- The fixed pivot at the foot of a levelling rod on a robot's column.
- Datum: the column's face on the rod's side, z = 0; the rod lies toward plus z.
- Column: a reamed 40 bore, 130 long, to its other face at z −130. Two M6 threads there, on a 56 circle.
- Rod: its eye holds a pair of tapered roller bearings, 40 × 68 × 40, from z 14 to 54. A spacer fills the gap. An M35×1.5 locknut, 9 wide, sets the bearings. A cap closes the eye beyond the nut, its inner face at z 67; the pin must end short of it.
- Load: 4.5 kN across the pin, reversing, in the rod's middle plane at z 36; double in an emergency stop.
- The rod swings through 129°. The pin must not turn.
- Grease must reach the bearings from the column's side, by an M10×1 nipple.
- 400 a year.

The pin is a cantilever, and its worst section is at the column's face. There 4.5 kN × 36 mm = 162 N m, or 26 N/mm² on 40 mm diameter and about 52 in an emergency stop. The bearing sets the diameter, then, and strength follows easily. I still take quenched and tempered 42CrMo4, for the thread and the reversing load.

Seat, shoulder and thread are turned in one chucking, so the bearings run true to the column's bore. A head 68 across and 8 thick bears on the far face, and two screws through it stop the pin turning. The seat ends at z 50, inside the inner rings, so the nut always clamps on them and never on the pin's step.

A 9 mm hole runs right through. Grease from the nipple comes out behind the nut and works back through the bearings.

The model, in FreeCAD:

```python
"""Column pin."""

import math
import FreeCAD as App
import Part
from FreeCAD import Vector

CLEARANCE = {6: 6.6}
EDGE = 0.6  # chamfer on turned edges
SMALL_PLUG = (10, 1)  # DIN 906, and the grease nipples of DIN 71412
PIN = 40
EYE = 56  # the width of the eye that holds the bearings
THREAD = 35
EYE_GAP = 8
CAP_SPIGOT = 10
PIN_HEAD = 8
NUT_PITCH = 1.5
ROD_FOOT_Y = (-88, 42)


def chamfered(section, edge=EDGE):
    """A section of diameters and heights as radii and heights, its outside corners chamfered."""
    points, out = [Vector(d / 2, 0, z) for d, z in section], []
    for before, here, after in zip(points[-1:] + points, points, points[1:] + points[:1]):
        a, b = here - before, after - here
        long_enough = min(a.Length, b.Length) > 2 * edge
        a.normalize()
        b.normalize()
        if edge and here.x and long_enough and a.cross(b).y < -0.9:
            out += [here - a * edge, here + b * edge]
        else:
            out.append(here)
    return out


def turn(section, edge=EDGE):
    """Revolves a section of diameters and heights, given anticlockwise, about the Z axis."""
    points = chamfered(section, edge)
    half = Part.Face(Part.makePolygon(points + points[:1]))
    return half.revolve(Vector(0, 0, 0), Vector(0, 0, 1), 360)


def ring(bore, outside, z0, z1):
    return [(bore, z0), (outside, z0), (outside, z1), (bore, z1)]


host = ROD_FOOT_Y[1] - ROD_FOOT_Y[0]
bearing_end = EYE_GAP + EYE - CAP_SPIGOT
tip = bearing_end + 11
thread_end = bearing_end - 1
step = thread_end - 2 * NUT_PITCH
head = PIN + 28
top = -host - PIN_HEAD

pin = turn([(0, top), (head, top), (head, -host), (PIN, -host), (PIN, step), (THREAD, step), (THREAD, tip), (0, tip)])

# The groove in which a turned thread ends
relief = THREAD - 1.5 * NUT_PITCH
pin = pin.cut(turn(ring(relief, relief + 16, step, thread_end), edge=0))

# Two screws keep it from turning.
for y in (-(PIN + 16) / 2, (PIN + 16) / 2):
    pin = pin.cut(Part.makeCylinder(CLEARANCE[6] / 2, PIN_HEAD + 2, Vector(0, y, top - 1)))

# Grease goes from a nipple in a pin's head to the room behind its tip, through the bearing and out at the seal.
d, pitch = SMALL_PLUG
pin = pin.cut(Part.makeCylinder((d - pitch) / 2, tip - top + 2, Vector(0, 0, top - 1)))
pin = pin.cut(Part.makeCylinder(d / 2, 10 + 1, Vector(0, 0, top - 1)))

result = pin.removeSplitter()
Part.show(result)
```
